- Push-pull link between a rover's suspension lever and a balance bar on its deck.
- Ball centres 134 mm apart, adjustable by a few millimetres to level the body.
- Lever end: a spherical plain bearing, 14 mm outside. Its outer ring is 4 mm wide and centred on the link.
- Bar end: a male M6 rod end, 36 mm from ball centre to stud tip, with 22 mm of thread and a thin lock nut.
- Load: 520 N, pulling or pushing, when a front wheel takes a 200 N knock.
- The balls let the link tilt up to 13°.
- Dry, dusty. Two needed a year.

520 N is little for a link this short, so printed PETG will do if the layers don't have to carry the pull. It is printed lying down and solid, with the layers running from end to end.

The body is 14 mm thick and tapers from 26 mm at the bearing to 16 mm at the nose. The weakest section is through the bearing's seat: about 177 mm², or 2.9 MPa.

- The bearing is glued in a 14.1 mm seat against a 1 mm shoulder, where the bore narrows to 12 mm.
- The nose ends 25 mm from the rod end's ball. That puts 11 mm of stud into a 12 mm metal insert, because a thread in the plastic itself would wear with each adjustment.
- The hole runs 6 mm past the insert, so the stud can also be screwed further in.

The model, in build123d:

```python
"""Differential link."""

from build123d import *

LEAD = 0.5  # lead-in at the bearing's seat
GLUE_GAP = 0.1
INSERT_LENGTH = {3: 4, 4: 6, 6: 12}
PIVOT_X = 84
DIFF_X = -50
LINK_L = PIVOT_X - DIFF_X
LINK_NOSE = 25  # from the rod end's centre
LINK_T = 14
X = Vector(1, 0, 0)
Z = Vector(0, 0, 1)
CUT = Mode.SUBTRACT
STANDING = (Align.CENTER, Align.CENTER, Align.MIN)


def facing(at, way, x_dir=None):
    return Location(Plane(origin=at, z_dir=way, x_dir=x_dir))


def outline(*points, mode=Mode.ADD):
    turn = sum(a[0] * b[1] - a[1] * b[0] for a, b in zip(points, points[1:] + points[:1]))
    Polygon(*(points if turn > 0 else points[::-1]), align=None, mode=mode)


def boss(d, at, way, length, mode=Mode.ADD):
    with Locations(facing(at, way)):
        Cylinder(d / 2, length, align=STANDING, mode=mode)


def bore(d, at, way, depth, lead=0):
    boss(d, at, way, depth, CUT)
    if lead:
        with Locations(facing(at, way)):
            Cone(d / 2 + lead, d / 2, lead, align=STANDING, mode=CUT)


def insert_hole(thread, at, way, beyond=3):
    bore(thread + 1, at, way, INSERT_LENGTH[thread] + beyond)


nose = LINK_NOSE - LINK_L
with BuildPart() as link:
    with BuildSketch():
        outline((0, 13), (nose + 14, 11), (nose, 8), (nose, -8), (nose + 14, -11), (0, -13))
        Circle(13)
    extrude(amount=LINK_T / 2, both=True)
    bore(12, (0, 0, -LINK_T / 2), Z, LINK_T)
    bore(14 + GLUE_GAP, (0, 0, LINK_T / 2), -Z, LINK_T / 2 + 2, LEAD)  # seat of a GE 6 spherical bearing
    insert_hole(6, (nose, 0, 0), X, 6)

result = link.part
```
